- Job: carry the motor, gear axles and angle sensor of a micro servo. 30,000 a year.
- Datum: middle of the servo's underside; z up, y along.
- Axes at x = 0, each within 0.02 mm: motor y -6.2, gear pin y -0.5, output y 5.5.
- Motor enters from below: 10 x 8 mm, flats facing ±y, front face z 17.0, nose 4.0 mm.
- Pin: 1.2 mm, foot at z 15.4; the underside of its lower gear at z 17.95. Output shaft: 1.4 mm, 39 N sideways; its collar pushes down at z 17.8.
- Sensor below the output: 9 mm wide, top z 16.5, recess 6.6 mm, hooks at x ±4.5.
- Covers meet it at z 6.3 and 18.5; the upper one holds the axles' top ends.
- Four 1.2 mm screws at x ±4.5, y ±10.1.
- Three 1.2 mm wires leave at +y on a floor at z 0.8 and need gripping.
- Chassis window: 23.5 x 12.5 mm.
- Moulded holes hold only 0.05 mm.

The motor loads from below and the gears from above, so the part is a sleeve with a deck between two open ends. Glass-filled nylon suits the thin walls, and a straight-pull mould parts at the lower seam.

Moulding cannot place the axes within 0.02 mm. Their bores are left small and milled in one set-up: 4.02 mm for the motor's nose, 1.188 for a press on the pin and 1.42 for the running shaft. The upper lips are milled with them, so the top cover's seats follow the same axes.

The deck is 0.8 mm thick over the motor and 1.3 mm under the output, where the collar pushes. A 6.56 mm pilot centres the sensor, and windows take its hooks.

At the wire end a tongue reaches down to z 1.75. That leaves 0.95 mm for 1.2 mm wires and squeezes them by a fifth.

CAD program (CadQuery, mm):

```python
"""Middle case. Stock is what the moulding keeps a side on the lips and in the bores of the three axes."""

import math
import cadquery as cq

CASE_W, CASE_L, CORNER_R = 12.0, 23.2, 1.1  # at the lower seam
LOWER_SEAM = 6.3
UPPER_SEAM = 18.5
DRAFT = 0.5
COVER_W, COVER_L, COVER_R = 11.8, 23.0, 1.0  # the top cover's outline, at z 20
EDGE_R = 0.25
SEAM_BREAK = 0.08
WALL, DECK, THRUST_DECK, INSIDE_R = 0.8, 0.8, 1.3, 0.2
DECK_TOP = UPPER_SEAM - 0.7  # a shallow tray for the gears and their grease
COVER_WALL = 0.8
LIP_T, LIP_H, REBATE_W, REBATE_H = 0.35, 0.6, 1.0, 0.7  # stepped lips at both seams
LIP_SIDE, LIP_END = 15.6, 4.4  # their lengths between the screw posts
LIP_PLAY = 0.06
EDGE_BREAK, LEAD_IN = 0.1, 0.15
SCREW_X, SCREW_Y = 4.5, 10.1
NOTCH_R = 1.35
SCREW_HOLE = 1.35
POST_R = 1.45
# module and count of teeth
MOTOR_PINION, WHEEL_A = (0.2, 10), (0.2, 47)
PINION_C, WHEEL_OUT = (0.3, 9), (0.3, 31)
RUNNING_FIT = 0.02
BOND_FIT = 0.02
PIN_PRESS = 0.012
BOSS_H = 0.1


def centres(pinion, wheel):
    return pinion[0] * (pinion[1] + wheel[1]) / 2


OUTPUT_Y = 5.5
PIN_Y = OUTPUT_Y - centres(PINION_C, WHEEL_OUT)
MOTOR_Y = PIN_Y - centres(MOTOR_PINION, WHEEL_A)
PIN_D = 1.2
PIN_Z = 15.4
PIN_BOSS_D = 2.8
PIN_GRIP = PIN_D - PIN_PRESS
SENSOR_D = 1.4
SENSOR_RUN = SENSOR_D + RUNNING_FIT
SENSOR_BOSS_D = 3.0
MOTOR_FLATS = 8.0
MOTOR_NOSE_D = 4.0
NOSE_SEAT = MOTOR_NOSE_D + BOND_FIT
DECK_UNDER = DECK_TOP - DECK
POCKET_PLAY, RIB_T, RIB_Z = 0.1, 0.9, 12.5  # adhesive fills the play
POT_W = 9.0
POT_TOP = DECK_TOP - THRUST_DECK
POT_RECESS_D = 6.6
POT_PILOT_H, POT_PILOT_PLAY, POT_RIB_PITCH, POT_PINCH = 0.5, 0.04, 3.6, 0.02
HOOK_W = 1.8
HOOK_T = 0.4
HOOK_BARB = 0.3
HOOK_GAP = 0.25
CATCH_ROOM = 0.15  # the deck is sunk under each barb, so that it springs over before the body seats
LEAD_NOTCH_W, LEAD_NOTCH_H, TONGUE_DRAFT, DOVETAIL = 3.8, 0.95, 3.0, 0.3


def slope(degrees):
    return math.tan(math.radians(degrees))


def level(z, y=0.0):
    return cq.Workplane("XY", origin=(0, y, z))


def room(z, width, length, post_r, edge_r=EDGE_R):
    """The outline of one half of a case part's inside, from y 0 to its end, between the walls and the screw posts."""
    w, end = width / 2, length / 2
    x, y = SCREW_X - post_r, SCREW_Y - post_r
    return (
        level(z)
        .moveTo(-w, 0)
        .lineTo(w, 0)
        .lineTo(w, y - edge_r)
        .tangentArcPoint((w - edge_r, y), relative=False)
        .lineTo(SCREW_X, y)
        .tangentArcPoint((x, SCREW_Y), relative=False)
        .lineTo(x, end - edge_r)
        .tangentArcPoint((x - edge_r, end), relative=False)
        .lineTo(edge_r - x, end)
        .tangentArcPoint((-x, end - edge_r), relative=False)
        .lineTo(-x, SCREW_Y)
        .tangentArcPoint((-SCREW_X, y), relative=False)
        .lineTo(edge_r - w, y)
        .tangentArcPoint((-w, y - edge_r), relative=False)
        .close()
    )


def walls(width, length, lead_end=True):
    """The direction of each wall of a room, the room's size across it, and the length of the lip there."""
    return [(angle, across, lip) for angle, across, lip in
            ((0, width, LIP_SIDE), (180, width, LIP_SIDE), (-90, length, LIP_END), (90, length, LIP_END)) if lead_end or angle != 90]


def lips(width, length, z, stock=0.0):
    """A seam's lips along the walls of a room, each with a lead-in; stock is what their outer faces keep for milling."""
    strips = cq.Workplane("XY")
    for angle, across, lip in walls(width, length):
        strip = (
            cq.Workplane("XZ", origin=(across / 2, 0, z))
            .polyline([(0, 0), (LIP_T + stock, 0), (LIP_T + stock, LIP_H - LEAD_IN - stock), (LIP_T - LEAD_IN, LIP_H), (0, LIP_H)])
            .close()
            .extrude(lip / 2, both=True)
        )
        strips = strips.add(strip.rotate((0, 0, 0), (0, 0, 1), angle))
    return strips


def rebates(width, length, z, play, lead_end=True):
    """The round-ended rebates that take those lips."""
    strips = cq.Workplane("XY")
    for angle, across, lip in walls(width, length, lead_end):
        strip = (
            level(z)
            .center(across / 2 + LIP_T + play - REBATE_W / 2, 0)
            .slot2D(lip + 2 * LIP_PLAY + REBATE_W, REBATE_W, 90)
            .extrude(REBATE_H)
        )
        strips = strips.add(strip.rotate((0, 0, 0), (0, 0, 1), angle))
    return strips


def notch_width(z):
    """The lead's slot at a height, on the outside of the case."""
    return LEAD_NOTCH_W + 2 * (z - WALL) * slope(TONGUE_DRAFT)


def dovetail(bottom, top):
    """The tongue in the end wall, with every side leaning in towards its bottom."""
    sections = []
    for z in (top, bottom):
        half, lean = notch_width(z) / 2, (top - z) * slope(DRAFT)
        shift = (top - z) * slope(TONGUE_DRAFT) * (math.sqrt(2) - 1)  # of the corners on the 45 degree flanks
        outer, inner = CASE_L / 2 - (top - LOWER_SEAM) * slope(DRAFT) - lean, ROOM_L / 2 + lean
        side = [(half, outer), (half, CASE_L / 2 - EDGE_R - shift),
                (half + DOVETAIL, ROOM_L / 2 + EDGE_R - shift), (half + DOVETAIL, inner)]
        points = [(-x, y) for x, y in side] + side[::-1]
        sections.append(cq.Wire.makePolygon([cq.Vector(x, y, z) for x, y in points], close=True))
    return cq.Solid.makeLoft(sections, True)


ROOM_W, ROOM_L = CASE_W - 2 * WALL, CASE_L - 2 * WALL
COVER_ROOM_W, COVER_ROOM_L = COVER_W - 2 * COVER_WALL, COVER_L - 2 * COVER_WALL
stock = 0.0

case = (
    level(LOWER_SEAM)
    .placeSketch(cq.Sketch().rect(CASE_W, CASE_L).vertices().fillet(CORNER_R))
    .extrude(UPPER_SEAM - LOWER_SEAM, taper=DRAFT)
    .faces("<Z or >Z")
    .edges()
    .chamfer(SEAM_BREAK)
)

# tray over the deck and room under it; beside the motor the screws run in open grooves
tray = room(DECK_TOP, COVER_ROOM_W, COVER_ROOM_L, NOTCH_R).extrude(UPPER_SEAM - DECK_TOP)
case = case.cut(tray).cut(tray.mirror("XZ"))
lean = (DECK_UNDER - LOWER_SEAM) * slope(DRAFT)
pot_room = cq.Solid.makeLoft(
    [
        room(LOWER_SEAM, ROOM_W, ROOM_L, POST_R).val(),
        room(DECK_UNDER, ROOM_W - 2 * lean, ROOM_L - 2 * lean, POST_R + lean, EDGE_R - lean).val(),
    ],
    True,
)
overlap = 2.0  # of the motor's room into the potentiometer's
motor_room = (
    level(LOWER_SEAM, overlap / 2 - ROOM_L / 4)
    .placeSketch(cq.Sketch().rect(ROOM_W, ROOM_L / 2 + overlap).vertices().fillet(COVER_R))
    .extrude(DECK_UNDER - LOWER_SEAM, taper=DRAFT)
    .faces(">Z")
    .edges()
    .fillet(INSIDE_R)
)
case = case.cut(cq.Workplane(obj=pot_room)).cut(motor_room)

# ribs that hang from the deck: the motor's pocket and the potentiometer's
flat, wall_x, wall_y = MOTOR_FLATS / 2 + POCKET_PLAY, ROOM_W / 2 + 0.2, ROOM_L / 2 + 0.2
rib_y = MOTOR_Y + flat + RIB_T / 2
thrust_deck = level(POT_TOP, rib_y).box(  # thick under the output, where a horn is pressed on
    2 * wall_x, wall_y - rib_y, THRUST_DECK, centered=(True, False, False)
)
motor_rib = level(DECK_UNDER, rib_y).rect(2 * wall_x, RIB_T).extrude(RIB_Z - DECK_UNDER, taper=DRAFT)
end_rib_l = wall_y + MOTOR_Y - flat
end_rib = (
    level(DECK_UNDER, MOTOR_Y - flat - end_rib_l / 2)
    .rect(RIB_T, end_rib_l)
    .extrude(RIB_Z - DECK_UNDER, taper=DRAFT)
)
rib = wall_x - POT_W / 2 + POT_PINCH
pot_ribs = (
    level(DECK_UNDER, OUTPUT_Y)
    .rarray(2 * wall_x - rib, POT_RIB_PITCH, 2, 2)
    .rect(rib, RIB_T)
    .extrude(RIB_Z - DECK_UNDER, taper=DRAFT)
)
case = case.union(thrust_deck).union(motor_rib).union(end_rib).union(pot_ribs)

# the potentiometer's pilot, and the windows and catches for its hooks
pilot = (
    level(POT_TOP, OUTPUT_Y)
    .circle((POT_RECESS_D - POT_PILOT_PLAY) / 2)
    .circle(POT_RECESS_D / 2 - WALL)
    .extrude(-POT_PILOT_H)
    .faces("<Z")
    .edges(cq.selectors.RadiusNthSelector(-1))
    .chamfer(LEAD_IN)
)
hook_x = POT_W / 2 - HOOK_T
window, catch = HOOK_T + HOOK_BARB + HOOK_GAP, HOOK_BARB + HOOK_GAP
windows = (
    level(DECK_TOP, OUTPUT_Y)
    .pushPoints([(hook_x + window / 2, 0), (-hook_x - window / 2, 0)])
    .rect(window, HOOK_W + 2 * HOOK_GAP)
    .extrude(-THRUST_DECK)
)
catches = (
    level(DECK_TOP, OUTPUT_Y)
    .pushPoints([(hook_x - catch / 2, 0), (catch / 2 - hook_x, 0)])
    .rect(catch, HOOK_W + 2 * HOOK_GAP)
    .extrude(-CATCH_ROOM)
)
case = case.union(pilot).cut(windows).cut(catches)

# bosses for the sensor shaft and the gear pin, with the thrust face of the pin's lower gear
sensor_boss = level(POT_TOP, OUTPUT_Y).circle(SENSOR_BOSS_D / 2).extrude(-POT_PILOT_H)
pin_boss = level(DECK_TOP + BOSS_H, PIN_Y).circle(PIN_BOSS_D / 2).extrude(-(DECK_TOP + BOSS_H - PIN_Z + WALL))
case = case.union(sensor_boss).union(pin_boss)

# seams: lips above, rebates and the tongue over the lead below
for strip in lips(COVER_ROOM_W, COVER_ROOM_L, UPPER_SEAM, stock).vals():
    case = case.union(cq.Workplane(obj=strip))
for strip in rebates(ROOM_W, ROOM_L, LOWER_SEAM, LIP_PLAY, lead_end=False).vals():
    case = case.cut(cq.Workplane(obj=strip))
case = case.union(cq.Workplane(obj=dovetail(WALL + LEAD_NOTCH_H, LOWER_SEAM + SEAM_BREAK)))

# bores of the three axes, and the screws' holes
case = (
    case.copyWorkplane(level(DECK_TOP))
    .pushPoints([(0, MOTOR_Y)])
    .hole(NOSE_SEAT - 2 * stock, DECK)
)
case = (
    case.copyWorkplane(level(DECK_TOP + BOSS_H))
    .pushPoints([(0, PIN_Y)])
    .cskHole(PIN_GRIP - 2 * stock, PIN_GRIP + 2 * LEAD_IN, 60, DECK_TOP + BOSS_H - PIN_Z)
)
case = (
    case.copyWorkplane(level(DECK_TOP))
    .pushPoints([(0, OUTPUT_Y)])
    .cskHole(SENSOR_RUN - 2 * stock, SENSOR_RUN + 2 * EDGE_BREAK, 90, THRUST_DECK + POT_PILOT_H)
)
case = (
    case.copyWorkplane(level(UPPER_SEAM))
    .rarray(2 * SCREW_X, 2 * SCREW_Y, 2, 2)
    .hole(SCREW_HOLE)
)

result = case
```
